Wanted: the flexible middle of a column that carries one corner of a mixer's tray. Four columns let the tray circle but keep it from spinning.

- It joins two aluminium ends whose faces are 70 mm apart. The lower face is a hexagon 17 mm across flats, the upper a 19 mm disc. Each has a central spigot, 12 mm across and 6 long with a 1 mm chamfer, pointing into this piece.
- The top moves round a circle of 1.8 mm radius, 20 to 40 times a second, without twisting.
- Up to 20 N up or down.
- The tray's twisting resonance must lie below its lowest speed, 1,200 rpm.
- At assembly, a housing is lowered past the column; a recess in its edge, of 14 mm radius about the column's axis, must clear it.
- 4 to 40 °C; 4,000 a year.

The piece bends millions of times, so the strain must stay small. It is a plain cylinder, 24 mm across and 70 long. Even if only the 58 mm between the spigots bends, the surface strain is 6 x 1.8 x 12 / 58² = 4%. Natural rubber suits this kind of repeated flexing; its life is still to be tested.

A soft grade, 40 Shore A, keeps the twisting resonance low. I estimate 850 to 950 rpm, under the 1,200 limit, also to be tested.

At 24 mm the rubber covers both end faces, including the hexagon's corners, and passes the housing's recess with 2 mm to spare. A load of 20 N on 452 mm² is only 0.04 MPa.

It is moulded directly onto the two ends, which are blasted and primed first. Its end pockets are therefore exact casts of the spigots, and the bond needs no fasteners.

CAD program (build123d, mm):

```python
"""Spacer rubber."""

from build123d import *

STANDING = (Align.CENTER, Align.CENTER, Align.MIN)
RUBBER_D, RUBBER_L = 24, 70  # of 40 Shore A, so that the tray's twisting resonance lies under the lowest speed
SPIGOT_D, SPIGOT_L = 12, 6  # knurled, and bonded into the rubber


def make_spigot():
    with BuildPart() as spigot:
        Cylinder(SPIGOT_D / 2, SPIGOT_L, align=STANDING)
        chamfer(spigot.edges().sort_by(Axis.Z)[-1], 1)
    return spigot.part


with BuildPart() as rubber:
    Cylinder(RUBBER_D / 2, RUBBER_L, align=STANDING)
    with Locations(Location(), Location((0, 0, RUBBER_L), (180, 0, 0))):
        add(make_spigot(), mode=Mode.SUBTRACT)

result = rubber.part
```
